We need the posts that hang a drone's equipment tray under its frame. Six posts share the job. Each stands between the frame plate's underside and the tray's top face, 75.9 mm apart, and is held at each end by an M3 x 8 screw. The frame plate is 2 mm thick, the tray 1.5 mm.

The tray carries a 1.35 kg battery and a 1.5 kg payload, at up to 1.75 g in a full-thrust climb: 49 N in all. Any one post should be able to take that alone. The battery's strap passes 5.3 mm from the axis of the nearest post. Outdoor use, with some damp. Quantity: 600 a year.

Strength hardly matters here. Around an M3 thread a 6 mm post keeps 21 mm² of metal, so even the whole 49 N on one post gives under 3 MPa. The diameter is set by the thread, which gets 1.5 mm of wall all round, and 6 mm leaves 2.3 mm to the battery strap.

I turn the post from 6 mm bright 6061 bar, so the outside needs no cutting. The lathe faces it to 75.9 mm, the one size that matters: six equal posts keep the tray flat. Both ends are tapped 9 mm deep. The screws enter 6 mm at the frame and 6.5 mm at the tray, so neither bottoms. A 0.4 mm chamfer at each end takes off the burr, and the posts are anodised against damp.

The model, in CadQuery:

```python
"""Tray post."""

import cadquery as cq

ARM_Z = 468
LEAD_IN = 0.4
PLATE = 2
SHELL = 1.6
TUB_Z = 365
FRAME_GAP = 31
FLOOR_Z = ARM_Z - FRAME_GAP / 2
LOWER_Z = FLOOR_Z - PLATE
POST_D, POST_TAP = 6, 9
TUB_STANDOFF_L = 8
TRAY_TOP = TUB_Z + SHELL + TUB_STANDOFF_L
POST_L = LOWER_Z - TRAY_TOP


d = POST_D
length = POST_L

body = (
    cq.Workplane("XY")
    .circle(d / 2)
    .extrude(length)
    .faces("<Z or >Z")
    .edges()
    .chamfer(LEAD_IN)
    .faces("<Z")
    .workplane()
    .hole(3, POST_TAP)
    .faces(">Z")
    .workplane()
    .hole(3, POST_TAP)
)

result = body
```
